The lower half of a bench oven's case carries everything else. Datum: x from the centre, y from the case front, z from the bench.

- Four feet, 12 mm high, with M4 screws at x ±140, y 35 and 236.
- Hot chamber on six M3 points at x ±141, y 52, 117 and 182.
- Rear panel, 310 wide, its front face at y 254; M3 screws at x 0 and ±120, z 18.5, and at x ±148.5, z 67. Nobody can hold a nut.
- Cover, 310 wide, meets it at z 75 along both sides, with inward lips from y 48 back.
- Drawer front: a box 287 wide from z 12 that enters to y 16.5, behind a 310 wide plate that shuts at y 0. Whatever passes further in stays at z 15 or higher.
- Switch on two M2 screws at x 116.25 and 125.75, y 241, adjustable ±1.5 in y.
- Air from below: 2,000 mm² within 104 x 60 round y 64, and 1,200 mm² near y 232; no finger may enter.
- Oven mass up to 8 kg. 3,000 a year.

One sheet can be floor, both sides and all the flanges, so I fold a channel from 1 mm DC01, laser-cut and powder-coated. At 3,000 a year a die for so large a blank is hard to justify.

The sides rise to z 75 and turn in by 7 mm under the cover. Lips of 11.3 mm at the rear take the panel, and 10.5 mm jambs at the front give the drawer's plate a stop. Between the jambs the floor is cut away over 289 mm, which leaves 1 mm beside the drawer box. The new edge would be limp, so it turns down at y 17.5 into an apron.

An M3 thread in 1 mm sheet has two turns. The holes are therefore sized for clinched nuts and stand-offs: 4.25 mm at the rear, 5.4 mm in the floor. An M3 clinch nut's shank measures up to 4.22 mm, so a 4.2 mm hole would be 0.02 mm too tight. The nut also needs 4.8 mm from its centre to the sheet's edge. The panel's screws stand 6.5 mm in from the case's outside, where lips of 11 mm would leave 4.5 mm; that is why they measure 11.3 mm. Fourteen slots of 44 x 4 mm give 2,400 mm² for the chamber and eight more give 1,380 mm² at the rear; 4 mm keeps fingers out. The switch gets two slots with 3 mm between end centres.

The part in FreeCAD (millimetres):

```python
"""Base."""

import math

import FreeCAD as App
import Part
from FreeCAD import Vector

SIDES = (-1, 1)
STEEL = 1.0
BEND = 2 * STEEL  # outer radius
RELIEF = 0.6  # beside a bend that ends within an edge
CLEAR = {2: 2.4, 2.5: 2.9, 3: 3.4, 3.5: 4, 4: 4.5}
CLINCH = {3: (4.25, 6.3, 1.5), 4: (5.4, 7.9, 2)}  # hole for the shank, body, height
WIDTH, DEPTH = 310, 255
HALF = WIDTH / 2
FOOT_H = 12
SEAM_Z = 75
FLOOR_Z = FOOT_H + STEEL
BACK_Y = DEPTH - STEEL
LIP, SEAM_LIP, LIP_Y, SCREW_INSET = 11.3, 7, 48, 6.5  # the rear lips leave 4.8 from an M3 clinch nut's centre to their edge
JAMB, SILL_Y = 10.5, 17.5
APRON_W, APRON_Z, APRON_ARCH = 278, 6, 2.5
INTAKE_L, INTAKE_W, INTAKE_PITCH, INTAKES = 44, 4, (50, 8), (2, 7)
INTAKE_Y = 64
BLEED_Y, BLEEDS = 232, (2, 4)  # room air for the exhaust fan, under its shroud
FEET = [(s * 140, y) for s in SIDES for y in (35, 236)]
REAR_SCREW_X = (-120, 0, 120)
LOW_SCREWS = [(x, FOOT_H + SCREW_INSET) for x in REAR_SCREW_X] + [(s * (HALF - SCREW_INSET), 67) for s in SIDES]
STANDOFF_D = 5.4
LINER_SCREW_X, LINER_SCREW_Y = 141, (52, 117, 182)
LINER_SCREWS = [(s * LINER_SCREW_X, y) for s in SIDES for y in LINER_SCREW_Y]
SWITCH_X = 121
SWITCH_Y = 241
SWITCH_PITCH = 9.5
SWITCH_SETTING = 3
SWITCH_SCREWS = [(SWITCH_X + s * SWITCH_PITCH / 2, SWITCH_Y) for s in SIDES]


def folded(corners, t):
    """Section of a sheet that runs along the corners and lies to their left."""
    line = [Vector(*c) for c in corners]
    ways = [(b - a).normalize() for a, b in zip(line, line[1:])]
    lefts = [Vector(-w.y, w.x, 0) for w in ways]
    other = [p + (a + b) * (t / (1 + a.dot(b))) for p, a, b in zip(line, lefts[:1] + lefts, lefts + lefts[-1:])]
    turns = [a.cross(b).z > 0 for a, b in zip(ways, ways[1:])]
    line_radii = [0] + [2 * t if left else t for left in turns] + [0]
    other_radii = [0] + [t if left else 2 * t for left in turns] + [0]
    points = line + other[::-1]
    radii = line_radii + other_radii[::-1]
    edges, last = [], points[-1]
    for k, (p, r) in enumerate(zip(points, radii)):
        if r:
            a = (points[k - 1] - p).normalize()
            b = (points[k + 1] - p).normalize()
            half = a.getAngle(b) / 2
            start, end = p + a * (r / math.tan(half)), p + b * (r / math.tan(half))
            middle = p + (a + b).normalize() * (r / math.sin(half) - r)
            edges.append(Part.LineSegment(last, start).toShape())
            edges.append(Part.Arc(start, middle, end).toShape())
            last = end
        else:
            edges.append(Part.LineSegment(last, p).toShape())
            last = p
    return Part.Face(Part.Wire(edges))


def across(y, section, length):
    """The section upright at y, with x and z as in the product, extruded to the front."""
    place = App.Placement(Vector(0, y, 0), App.Rotation(Vector(1, 0, 0), 90))
    return section.transformed(place.toMatrix()).extrude(Vector(0, -length, 0))


def sideways(section, width):
    """The section in y and z, extruded over the width about the middle."""
    place = App.Placement(Vector(-width / 2, 0, 0), App.Rotation(Vector(1, 1, 1), 120))
    return section.transformed(place.toMatrix()).extrude(Vector(width, 0, 0))


def upward(z, section, height):
    """The section level at z, extruded up."""
    return section.translated(Vector(0, 0, z)).extrude(Vector(0, 0, height))


def both_sides(shape):
    """The shape and its mirror image on the other side."""
    return [shape, shape.mirror(Vector(0, 0, 0), Vector(1, 0, 0))]


def floor_slot(x, y, reach, width):
    """Slot through the floor; reach leads from its middle to the centre of an end."""
    middle = Vector(x, y, FOOT_H)
    tip = Vector(reach).normalize() * (width / 2)
    side = Vector(-tip.y, tip.x, 0)
    a, b = middle + reach, middle - reach
    outline = Part.Wire([
        Part.Arc(a - side, a + tip, a + side).toShape(),
        Part.LineSegment(a + side, b + side).toShape(),
        Part.Arc(b + side, b - tip, b - side).toShape(),
        Part.LineSegment(b - side, a - side).toShape(),
    ])
    return Part.Face(outline).extrude(Vector(0, 0, STEEL))


def seam_reliefs():
    """Bend reliefs in both side walls, where the lips along the seam begin."""
    height = 2 * (BEND + RELIEF)
    return [
        Part.makeBox(2 * BEND, RELIEF, height, Vector(s * HALF - BEND, LIP_Y - RELIEF, SEAM_Z - height / 2))
        for s in SIDES
    ]


channel = [(-HALF, SEAM_Z), (-HALF, FOOT_H), (HALF, FOOT_H), (HALF, SEAM_Z)]
lipped = [(SEAM_LIP - HALF, SEAM_Z), *channel, (HALF - SEAM_LIP, SEAM_Z)]
front = across(LIP_Y, folded(channel, STEEL), LIP_Y - BEND - STEEL)
parts = [across(BACK_Y - BEND, folded(lipped, STEEL), BACK_Y - BEND - LIP_Y)]

# jambs beside the drawer, and lips for the rear panel
jamb = folded([(HALF - JAMB, 0), (HALF, 0), (HALF, LIP)], STEEL)
parts += both_sides(upward(FOOT_H + BEND, jamb, SEAM_Z - FOOT_H - BEND))
jamb_end = Part.makeBox(WIDTH, 2 * BEND, BEND, Vector(0, -BEND, FOOT_H))
parts += both_sides(upward(FOOT_H, jamb, BEND).common(jamb_end))
rear_lip = folded([(HALF, BACK_Y - LIP), (HALF, BACK_Y), (HALF - LIP, BACK_Y)], STEEL)
parts += both_sides(upward(FLOOR_Z + BEND, rear_lip, SEAM_Z - STEEL - FLOOR_Z - 2 * BEND))
floor_lip = folded([(BACK_Y - LIP, FOOT_H), (BACK_Y, FOOT_H), (BACK_Y, FOOT_H + LIP)], STEEL)
parts.append(sideways(floor_lip, 2 * (HALF - LIP - STEEL)))
base = front.multiFuse(parts).removeSplitter()

# floor: room for the drawer front, air intakes of chamber and bleed, clinch nuts, slots for the drawer switch
sill_room = SILL_Y + BEND + RELIEF
openings = [Part.makeBox(WIDTH - 2 * JAMB, 2 * sill_room, STEEL, Vector(JAMB - HALF, -sill_room, FOOT_H))]
for middle_y, (columns, rows) in ((INTAKE_Y, INTAKES), (BLEED_Y, BLEEDS)):
    for i in range(columns):
        for j in range(rows):
            x = (i - (columns - 1) / 2) * INTAKE_PITCH[0]
            y = middle_y + (j - (rows - 1) / 2) * INTAKE_PITCH[1]
            openings.append(floor_slot(x, y, Vector((INTAKE_L - INTAKE_W) / 2, 0, 0), INTAKE_W))
for x, y in FEET:
    openings.append(Part.makeCylinder(CLINCH[4][0] / 2, STEEL, Vector(x, y, FOOT_H)))
for x, y in LINER_SCREWS:
    openings.append(Part.makeCylinder(STANDOFF_D / 2, STEEL, Vector(x, y, FOOT_H)))
for x, y in SWITCH_SCREWS:
    openings.append(floor_slot(x, y, Vector(0, SWITCH_SETTING / 2, 0), CLEAR[2]))
base = base.cut(openings)

# the sill turns down into an apron with an arched edge
apron = sideways(folded([(SILL_Y + LIP, FLOOR_Z), (SILL_Y, FLOOR_Z), (SILL_Y, APRON_Z)], STEEL), APRON_W)
left, right = [Vector(s * APRON_W / 2, SILL_Y, APRON_Z) for s in SIDES]
arch = Part.Wire([
    Part.Arc(left, Vector(0, SILL_Y, APRON_Z + APRON_ARCH), right).toShape(),
    Part.LineSegment(right, left).toShape(),
])
apron = apron.cut(Part.Face(arch).extrude(Vector(0, STEEL, 0)))
base = base.fuse(apron).removeSplitter()

screw_holes = [
    Part.makeCylinder(CLINCH[3][0] / 2, STEEL, Vector(x, BACK_Y, z), Vector(0, -1, 0))
    for x, z in LOW_SCREWS
]
base = base.cut(screw_holes + seam_reliefs())

result = base.removeSplitter()
Part.show(result)
```
